- Drive wheel of a small toy robot for smooth desks and hard floors, seen from outside. 60,000 a year.
- It turns at 106 rpm, and the robot should then do 0.2 m/s.
- Datum: the shoulder of the wheel's adapter, on the axis; z outward, mm.
- Adapter: a square stud, 6.48 across at the shoulder, tapering by 0.5 degrees a side, 6 high. The shoulder is 10 across.
- A child pushes the wheel on and pulls it off, and it should also fit the kit's other 6.4 mm square studs.
- The drive's housing lies 10 inboard of the shoulder.
- Loads: 45 N from the floor, 50 N along the axis on the outer face, 55 mN m.

At 106 rpm, 0.2 m/s asks for 200 / 1.77 / 3.14 = 36 mm across the tread. The wheel is a black ABS shell, 12.1 mm wide over its domed face.

It runs on two flanges, each 1.4 mm thick, with an open groove 2.4 mm wide and deep between them. A solid tread would be 3.7 mm thick and would sink as it cools; with the groove the wall behind it is only 1.3 mm. The flanges' edges are rounded by 0.6 mm.

In the middle a square hub, about 11 mm wide, carries the kit's socket: two round-nosed ribs on each side, 6.4 mm apart across the socket. On the 6.48 mm stud they give a little and grip, and the square carries the torque. The socket is 9.5 mm deep, so the 6 mm stud never touches its floor and the hub seats on the shoulder. A 50 N push on the face goes straight through the hub.

A small pit in the dome takes the gate, so the plastic fills evenly from the centre and the treads bear no gate mark. The groove is an undercut, so the mould needs two side slides. Where they meet, a fine line crosses each tread on both sides of the wheel; it must be kept free of flash.

CAD program (FreeCAD, mm):

```python
"""Wheel."""

import math

import FreeCAD as App
import Part
from FreeCAD import Vector

DRAFT = 0.5
INSIDE_R = 0.4
CORNER_R = 0.8
SIDES = (1, -1)
GRID = 10
GRIP = 6.4
CELL = 8.6
BLOCK_WALL = (GRID - GRIP) / 2
RIB_W, RIB_R = 1.6, 0.75
RIB_PITCH = 2.9
THIN_WALL = 1.2
RIM_R, MOUTH_R, HOLLOW_R, FLANGE_R, SHOULDER_R, FACE_R, DOME_R, PIT_R = 16.6, 15.1, 14.3, 18, 16.9, 13.6, 8.3, 1.5
FLANGE_Z, FLANGE_T, FACE_Z, DOME_Z, PIT_DEPTH = 1.9, 1.4, 10.3, 12.1, 0.7
FLANGE_GAP, GROOVE_R, TREAD_R = 2.4, 15.6, 0.6  # the wheel runs on its two flanges, and the groove between them is open
HUB_W = CELL + 2 * THIN_WALL


def rect(x0, x1, y0, y1, z, r=0):
    """A rectangular wire at height z, with corners of radius r."""
    if not r:
        return Part.makePolygon([Vector(x0, y0, z), Vector(x1, y0, z), Vector(x1, y1, z), Vector(x0, y1, z), Vector(x0, y0, z)])
    corners = [(x1 - r, y0 + r, 270), (x1 - r, y1 - r, 0), (x0 + r, y1 - r, 90), (x0 + r, y0 + r, 180)]
    arcs = []
    for x, y, start in corners:
        angles = [math.radians(start + a) for a in (0, 45, 90)]
        arcs.append([Vector(x + r * math.cos(a), y + r * math.sin(a), z) for a in angles])
    edges = []
    for i, arc in enumerate(arcs):
        edges.append(Part.LineSegment(arcs[i - 1][2], arc[0]).toShape())
        edges.append(Part.Arc(*arc).toShape())
    return Part.Wire(edges)


def pad(x, y, wide, long, z, r=0):
    return rect(x - wide / 2, x + wide / 2, y - long / 2, y + long / 2, z, r)


def polyline(*points):
    """Straight edges through (radius, height) points."""
    points = [Vector(x, 0, z) for x, z in points]
    return [Part.LineSegment(a, b).toShape() for a, b in zip(points, points[1:])]


def radius_arc(start, end, radius):
    """The short arc between two (radius, height) points; it bulges to the left of its way, or to the right if radius is negative."""
    dx, dz = end[0] - start[0], end[1] - start[1]
    chord = math.hypot(dx, dz)
    sagitta = math.copysign(abs(radius) - math.sqrt(radius ** 2 - chord ** 2 / 4), radius)
    middle = Vector((start[0] + end[0]) / 2 - dz / chord * sagitta, 0, (start[1] + end[1]) / 2 + dx / chord * sagitta)
    return Part.Arc(Vector(start[0], 0, start[1]), middle, Vector(end[0], 0, end[1])).toShape()


def tangent_arc(start, end):
    """An arc that leaves its start level, outward."""
    dx, dz = end[0] - start[0], end[1] - start[1]
    return radius_arc(start, end, -(dx ** 2 + dz ** 2) / (2 * dz))


def fillet_rings(shape, radius, chosen):
    """Round the circular edges whose radius and height are chosen."""
    rings = [e for e in shape.Edges if len(e.Vertexes) == 1 and chosen(math.hypot(e.Vertexes[0].X, e.Vertexes[0].Y), e.Vertexes[0].Z)]
    return shape.makeFillet(radius, rings)


def rib(depth):
    """A gripping rib; at the socket's mouth its round nose lies at the origin, and its wall toward +x."""
    d = depth * math.tan(math.radians(DRAFT))
    part = Part.makeLoft([rect(0, BLOCK_WALL, -RIB_W / 2, RIB_W / 2, 0),
                          rect(-d, BLOCK_WALL + d, -RIB_W / 2 - d, RIB_W / 2 + d, depth)], True, True)
    return part.makeFillet(RIB_R, [e for e in part.Edges if e.Length > depth / 2 and e.CenterOfMass.x < 0])


def socket_cell(depth):
    """The room of one socket, with two gripping ribs on each side."""
    top = CELL - 2 * depth * math.tan(math.radians(DRAFT))
    cell = Part.makeLoft([pad(0, 0, CELL, CELL, 0), pad(0, 0, top, top, depth)], True, True)
    one = rib(depth)
    ribs = [one.translated(Vector(GRIP / 2, s * RIB_PITCH / 2, 0)).rotated(Vector(0, 0, 0), Vector(0, 0, 1), turn)
            for turn in (180, 0, 270, 90) for s in SIDES]
    return cell.cut(ribs)


def make_wheel():
    groove0, inside = FLANGE_Z + FLANGE_T, FACE_Z - 1.7
    groove1, top = groove0 + FLANGE_GAP, groove0 + FLANGE_GAP + FLANGE_T
    profile = polyline((HOLLOW_R, groove0), (MOUTH_R, 0), (RIM_R, 0), (RIM_R, FLANGE_Z), (FLANGE_R, FLANGE_Z), (FLANGE_R, groove0),
                       (GROOVE_R, groove0), (GROOVE_R, groove1), (FLANGE_R, groove1), (FLANGE_R, top), (SHOULDER_R, top))
    profile.append(radius_arc((SHOULDER_R, top), (FACE_R, FACE_Z), -3.5))
    profile += polyline((FACE_R, FACE_Z), (DOME_R, FACE_Z))
    profile.append(radius_arc((DOME_R, FACE_Z), (PIT_R, DOME_Z), -20))
    profile.append(tangent_arc((0, DOME_Z - PIT_DEPTH), (PIT_R, DOME_Z)))
    profile += polyline((0, DOME_Z - PIT_DEPTH), (0, inside), (HOLLOW_R - 2.1, inside))
    profile.append(tangent_arc((HOLLOW_R - 2.1, inside), (HOLLOW_R - 0.1, inside - 1.9)))
    profile += polyline((HOLLOW_R - 0.1, inside - 1.9), (HOLLOW_R, groove0))
    wheel = Part.Face(Part.Wire(profile)).revolve(Vector(0, 0, 0), Vector(0, 0, 1), 360)
    wheel = fillet_rings(wheel, TREAD_R, lambda r, z: abs(r - FLANGE_R) < 0.01)
    wheel = fillet_rings(wheel, CORNER_R, lambda r, z: abs(r - GROOVE_R) < 0.01)
    wheel = fillet_rings(wheel, INSIDE_R, lambda r, z: RIM_R - 0.01 < r < SHOULDER_R + 0.01 and (z < FLANGE_Z + 0.01 or z > top - 0.01))

    # the block system's ribbed socket
    d = FACE_Z * math.tan(math.radians(DRAFT))
    wide = HUB_W + 0.2
    hub = Part.makeLoft([pad(0, 0, wide - 2 * d, wide - 2 * d, 0, 1 - d), pad(0, 0, wide, wide, FACE_Z, 1)], True, True)
    wheel = wheel.fuse(hub).removeSplitter()
    wheel = wheel.makeFillet(CORNER_R, [e for e in wheel.Edges if abs(e.CenterOfMass.z - inside) < 0.01
                                        and abs(e.CenterOfMass.x) < HUB_W and abs(e.CenterOfMass.y) < HUB_W
                                        and 0.01 < e.Length < 2 * HUB_W])
    return wheel.cut(socket_cell(FACE_Z - 0.8))


result = make_wheel()
Part.show(result)
```
